The chest panels of a brick-built robot hang on a cross axle that runs from side to side. Design the member that ties one end of this axle to the shoulder frame; we need 120,000 a year.

- Datum: the axle's centre. It is a 4.8 mm cross with 1.85 mm arms, parallel and square to the member's length. It mustn't turn or creep out, yet must slide in by hand.
- Friction pins, parallel to the axle, at 16, 24 and 48 mm behind it. System hole: 4.9 mm, counterbored 6.2 x 0.8 mm at each face.
- Other beams lie against both faces in 8 mm layers.
- Load: 6 N across the member at the axle, if the robot is lifted by its chest.

A plain round hole would leave the 4.8 mm axle loose, so the first hole is a cross. It grips two opposite tips by 0.04 mm over the middle 5.6 mm and has play elsewhere, which holds the axle but lets fingers push it through. Both mouths flare to guide it in.

Eight round holes follow at 8 mm pitch. They take the three pins and leave spare places; the row runs on to 64 mm. The body is 7.4 mm wide and 7.8 mm thick, so that the layers stay free.

Lifted by the chest, the beam sees 6 x 16 = 96 N mm at the nearest pin. With a modulus of about 46 mm³ at the hole that is 2 MPa, so ABS is ample. All holes run the same way, and a two-plate mould parted through the middle makes them without slides.

The model, in CadQuery:

```python
"""Chest beam."""

import math
import cadquery as cq

GRID = 8  # holes and studs of the common pin-and-beam system
PLAY = 0.1  # off each face
HALF = GRID / 2 - PLAY  # half a beam's thickness
BEAM_R = 3.7
DRAFT = 0.6
LAND = 2.8  # a seat that grips runs this far each way from the middle, without draft
GRIP = 0.04  # interference of pins, axles and studs; the system's moulds must hold these sizes to 0.01
CROSS_ROOM = 0.06  # a cross hole grips two opposite tips of its axle, and is so much wider elsewhere
HOLE_D, COUNTERBORE_D, COUNTERBORE = 4.9, 6.2, 0.8
AXLE_D, AXLE_ARM = 4.8, 1.85


def both_ways(*half):
    """A profile from its upper half."""
    return [(r, -z) for r, z in half[::-1]] + list(half)


def cross(z, grow=0, room=0):
    """The section of the system's cross axle. A hole for it has room everywhere but at the two tips on x."""
    arm = (AXLE_ARM + grow + room) / 2
    rx, ry = (AXLE_D + grow) / 2, (AXLE_D + grow + room) / 2
    tx, ty = math.sqrt(rx**2 - arm**2), math.sqrt(ry**2 - arm**2)
    return (
        cq.Workplane("XY", origin=(0, 0, z))
        .moveTo(tx, -arm)
        .threePointArc((rx, 0), (tx, arm))
        .lineTo(arm, arm)
        .lineTo(arm, ty)
        .threePointArc((0, ry), (-arm, ty))
        .lineTo(-arm, arm)
        .lineTo(-tx, arm)
        .threePointArc((-rx, 0), (-tx, -arm))
        .lineTo(-arm, -arm)
        .lineTo(-arm, -ty)
        .threePointArc((0, -ry), (arm, -ty))
        .lineTo(arm, -arm)
        .close()
        .val()
    )


def pin_hole():
    """The system's round hole, with a lead-in and a counterbore at each end."""
    floor, r, big = HALF - COUNTERBORE, HOLE_D / 2, COUNTERBORE_D / 2
    side = both_ways((r, floor - 0.3), (r + 0.2, floor), (big, floor), (big + 0.04, HALF + PLAY))
    return (
        cq.Workplane("XZ")
        .polyline([(0, -HALF - PLAY), *side, (0, HALF + PLAY)])
        .close()
        .revolve(360, (0, 0, 0), (0, 1, 0))
    )


def cross_hole():
    """Grips a cross axle in its middle, and opens toward both ends."""
    end, wide = HALF + PLAY, 0.3 - CROSS_ROOM
    stations = [(-end, wide), (-LAND, -GRIP), (LAND, -GRIP), (end, wide)]
    sections = [cross(z, grow, CROSS_ROOM) for z, grow in stations]
    return cq.Workplane(obj=cq.Solid.makeLoft(sections, True))


def pocket_outline(z, inset=0):
    """Between the rims of two holes, on one side."""
    rim = COUNTERBORE_D / 2 + 0.55 + inset
    low, middle, high = 1.3 + inset, 2.1, 2.9 - inset

    def reach(y):
        return GRID / 2 - math.sqrt(rim**2 - y**2)

    return (
        cq.Workplane("XY", origin=(0, 0, z))
        .moveTo(-reach(low), low)
        .lineTo(reach(low), low)
        .threePointArc((reach(middle), middle), (reach(high), high))
        .lineTo(-reach(high), high)
        .threePointArc((-reach(middle), middle), (-reach(low), low))
        .close()
        .val()
    )


def beam_pockets():
    """Cores both faces of a beam between the rims of two holes; they lie midway between them."""
    inset = COUNTERBORE * math.tan(math.radians(3))
    pocket = cq.Solid.makeLoft([pocket_outline(HALF), pocket_outline(HALF - COUNTERBORE, inset)])
    return cq.Workplane(obj=pocket).mirror("XZ", union=True).mirror("XY", union=True)


holes = "+" + "o" * 8
length = GRID * (len(holes) - 1)
round_holes = [GRID * k for k, letter in enumerate(holes) if letter == "o"]
middles = [x + GRID / 2 for x in round_holes if x + GRID in round_holes]

# drawn up and down with draft, from a parting at z = 0
body = (
    cq.Workplane("XY")
    .center(length / 2, 0)
    .slot2D(length + 2 * BEAM_R, 2 * BEAM_R)
    .extrude(HALF, taper=DRAFT)
    .mirror("XY", union=True)
)

body = body.cut(cross_hole())

pin = pin_hole()
for x in round_holes:
    body = body.cut(pin.translate((x, 0, 0)))

pockets = beam_pockets()
for x in middles:
    body = body.cut(pockets.translate((x, 0, 0)))

result = body
```
